- Lower plate of a folding two-blade propeller, bolted on a motor. Datum: the rotor's axis and the motor's flat top.
- The motor offers four M3 threads, 5.5 mm deep, on a 25 mm circle, at 45° to the line of the blades. A round head, 19 mm across and 3 mm high, stands in the middle and must centre the plate.
- The blades pivot 28 mm either side of the axis. Each has an M5 screw from above, which this plate must hold and whose tip ends 1.8 mm below the datum, and a 20 mm washer that slides on the plate. Below the pivots the motor's top is sunk by 3 mm.
- Each blade pulls outward with 2,300 N at 4,400 rpm, and lifts with 65 N about 257 mm beyond its pivot. An upper plate holds the same two M5 screws above the blades and takes about half of the pull; its narrow waist lets a key past to the motor's screws. Peak drive torque: 5.5 N m.
- The propeller must come off as one unit.
- 1,200 a year.

Lift sets the thickness. It bends the plate at the pivot by 65 N × 257 mm = 16.7 N m, turn after turn. The M5 hole leaves 17 mm of the 22 mm width there. At 9 mm thick that is 73 MPa, and about 90 MPa 8 mm from the axis, where the middle bore and the screw holes leave 14.9 mm and the moment is 18 N m, even if nothing else helps; at 5 mm it would be 236 MPa, beyond what 7075 bears in fatigue. At 9 mm, this plate's half of the blades' pull adds only some 9 MPa. Nine millimetres also give the M5 screws a full thread.

The outline is a slot shape with a 35 mm disc in the middle, blended by 6.5 mm radii. Its 22 mm ends back the washers completely.

A 19.05 mm bore fits the motor's head and centres the propeller. Four 3.4 mm holes surround it, and their screws are reached from above, so the assembled propeller lifts off. I mill outline, bore and holes in one set-up, because balance depends on their sharing one centre.

The part in CadQuery (millimetres):

```python
"""Hub plate."""

import math
import cadquery as cq


def sin(degrees):
    return math.sin(math.radians(degrees))


def cos(degrees):
    return math.cos(math.radians(degrees))


def polar(radius, degrees):
    return radius * cos(degrees), radius * sin(degrees)


CLEAR = {3: 3.4, 4: 4.5, 5: 5.5, 6: 6.6}
POD_FILLET = 6.5
SHAFT_HEAD = (19, 3)
PIVOT_R = 28
HUB_SCREW_R = 12.5
HUB_REGISTER = SHAFT_HEAD[0] + 0.05
HUB_T = 9
HUB_END = 22
HUB_D = 35


def cross(radius):
    return [polar(radius, 45 + 90 * k) for k in range(4)]


PIVOTS = [(PIVOT_R, 0), (-PIVOT_R, 0)]

hub = (
    cq.Workplane("XY")
    .slot2D(2 * PIVOT_R + HUB_END, HUB_END)
    .extrude(HUB_T)
    .union(cq.Workplane("XY").circle(HUB_D / 2).extrude(HUB_T))
    .edges("|Z")
    .filter(lambda e: abs(e.Center().x) < HUB_D / 2)
    .fillet(POD_FILLET)
)

hub = (
    hub.faces(">Z")
    .workplane(origin=(0, 0, 0))
    .hole(HUB_REGISTER)
    .pushPoints(cross(HUB_SCREW_R))
    .hole(CLEAR[3])
    .pushPoints(PIVOTS)
    .hole(5)
)

result = hub
```
